A piston rod ends well short of the hinge it has to push, and this link bridges the gap. With the hinge axis as datum, a steel fork presents a flat back at 20 mm, 30 mm wide and 21 high, with a 10 mm bore 7.5 mm deep; the rod's M10 × 1.25 thread runs from 99 to 121 mm and needs a 5 mm lock nut and a few millimetres of length adjustment. The push is 295 N at most, in line. Forty a year are wanted.

A push of 295 N over the 122 mm² around the thread is only 2.4 MPa, so handling and welding decide the shape. I turn it from S235, which welds to the fork, with a 16 mm shank that leaves 3 mm of wall around the M10.

At 89.5 mm long it ends 109.5 mm from the hinge. The rod engages by 10.5 mm, about one diameter, and 6.5 mm stays free between lock nut and rod shoulder for shortening the strut. The thread is 20 mm deep, so the rod doesn't bottom while that is used up.

At the fork's end the shank swells to a 25.5 mm collar, which spreads the joint over the fork's back. A 9.85 mm pilot, 6 mm long, drops into the fork's bore and centres the two for welding.

The part in CadQuery (millimetres):

```python
"""Long sleeve. The collar meets the fork's back at z = 0, 20 mm from the hinge axis, and z runs toward the piston rod."""

from math import radians, tan
import cadquery as cq

LEAD_IN = 0.5
SLEEVE_D, COLLAR_D, COLLAR_L, COLLAR_TAPER_L, COLLAR_R = 16, 25.5, 4.5, 6.5, 1.5
LONG_SLEEVE_L = 89.5
PILOT_D, PILOT_L, PILOT_PLAY = 10, 6, 0.15  # sets the sleeve on its fork for welding
LINK_THREAD = 10
ROD_PITCH = 1.25
LONG_THREAD_L = 20
TAP_RUN_OUT = 5


def turned(*points, z=0):
    """Revolves an outline of (diameter, length) about the z axis, with lengths counted from z."""
    return (
        cq.Workplane("XZ", origin=(0, 0, z))
        .polyline([(d / 2, l) for d, l in points])
        .close()
        .revolve(360, (0, 0, 0), (0, 1, 0))
    )


def tapped_hole(d, drill, thread_l, hole_l, z):
    """A blind thread that runs down from z, with the drill's point."""
    point = drill / 2 / tan(radians(70))
    return turned((0, 0), (d, 0), (d, -thread_l), (drill, -thread_l), (drill, -hole_l), (0, -hole_l - point), z=z)


length = LONG_SLEEVE_L
pitch = ROD_PITCH
thread_l = LONG_THREAD_L

link = turned((0, 0), (COLLAR_D, 0), (COLLAR_D, COLLAR_L), (SLEEVE_D, COLLAR_L + COLLAR_TAPER_L), (SLEEVE_D, length), (0, length))
# both rims of the collar
link = link.edges("%CIRCLE").edges(cq.selectors.RadiusNthSelector(-1)).fillet(COLLAR_R)
link = link.union(cq.Workplane("XY").circle((PILOT_D - PILOT_PLAY) / 2).extrude(-PILOT_L))
link = link.faces("<Z or >Z").edges("%CIRCLE").chamfer(LEAD_IN)
link = link.cut(tapped_hole(LINK_THREAD, round(LINK_THREAD - pitch, 1), thread_l, thread_l + TAP_RUN_OUT, length))

result = link
```
